Each wheel of a six-wheeled model rover has two of these discs side by side at its core. All sizes are from the wheel's centre.

- The wheel is 32 mm across and must roll evenly on this disc, as the rings outside it are notched.
- A square plastic sleeve, 4 x 4 mm, passes through the centre and brings the drive.
- Three 2.5 mm wooden pins, evenly spaced at radius 12.8, hold discs and rings together. One lies square to a flat of the sleeve.
- A washer of radius 4.4 covers the hub. The rings leave the disc in view out to radius 10.8, or 10.2 at the pins.
- The visible part should look like an open, spoked wheel.
- A stalled motor can put 19 N mm into one wheel, so 9.5 into each disc. The wheel carries up to 0.6 N.
- No glue. 240,000 a year.

Rolling evenly asks for an unbroken edge, so the outline is a full 32 mm circle. I cut it by laser from 2 mm plywood: at 240,000 a year the discs nest closely on the sheet and need no second operation.

The centre is a hole of 3.91 x 4 mm, tight on two flats of the sleeve. The 9.5 N mm becomes only a few newtons on those flats.

Six windows start at radius 4.8, just outside the washer, and stop at 10.8, where the rings begin. They leave six spokes about 4 mm wide, with nearly parallel sides.

The pin holes are 2.41 mm, to grip 2.5 mm pins. They sit at the ends of three spokes, where the wood is widest, and 2 mm remains between each hole and the edge.

The part in FreeCAD (millimetres):

```python
"""Spoke disc."""

import math

import FreeCAD as App
import Part
from FreeCAD import Vector

PLY = 2.0  # thickness of the sheet, measured for each batch
GRIP = 0.09  # the pin holes, and the sleeve's hole across two flats, are this much tight; the laser strays by as much, so each batch is set by a sample
DOWEL_D = 2.5
SHEET = -PLY / 2  # every plate lies evenly about its own middle plane
WHEEL_R = 16
WHEEL_DOWEL_R = 12.8
SPOKE_WINDOW = [(4.4, 0, 0.5), (10.2, -3.6, 0.5), (11, 0, 8), (10.2, 3.6, 0.5)]
SLEEVE = 4


def outline(points):
    """A polygon; a third number rounds that corner."""
    corners = [Vector(p[0], p[1], SHEET) for p in points]
    arcs = []
    ends = []  # where each corner begins and ends
    for i, p in enumerate(points):
        corner = corners[i]
        if len(p) == 2:
            arcs.append([])
            ends.append((corner, corner))
            continue
        radius = p[2]
        back = (corners[i - 1] - corner).normalize()
        ahead = (corners[(i + 1) % len(corners)] - corner).normalize()
        half = back.getAngle(ahead) / 2
        start = corner + back * (radius / math.tan(half))
        end = corner + ahead * (radius / math.tan(half))
        middle = corner + (back + ahead).normalize() * (radius / math.sin(half) - radius)
        arcs.append([Part.Arc(start, middle, end).toShape()])
        ends.append((start, end))
    edges = []
    for i, arc in enumerate(arcs):
        edges.append(Part.LineSegment(ends[i - 1][1], ends[i][0]).toShape())
        edges += arc
    return Part.Face(Part.Wire(edges))


def holes(diameter, *centres):
    return [Part.makeCylinder(diameter / 2, PLY, Vector(x, y, SHEET)) for x, y in centres]


def eyes(*centres):
    """Holes that grip a dowel."""
    return holes(DOWEL_D - GRIP, *centres)


disc = Part.makeCylinder(WHEEL_R, PLY, Vector(0, 0, SHEET))

window = outline(SPOKE_WINDOW).extrude(Vector(0, 0, PLY))
cutters = [window.rotated(Vector(0, 0, 0), Vector(0, 0, 1), 30 + 60 * i) for i in range(6)]

dowel_angles = [math.radians(120 * i) for i in range(3)]
cutters += eyes(*[(WHEEL_DOWEL_R * math.cos(a), WHEEL_DOWEL_R * math.sin(a)) for a in dowel_angles])

cutters.append(Part.makeBox(SLEEVE - GRIP, SLEEVE, PLY, Vector(-(SLEEVE - GRIP) / 2, -SLEEVE / 2, SHEET)))

result = disc.cut(cutters)
Part.show(result)
```
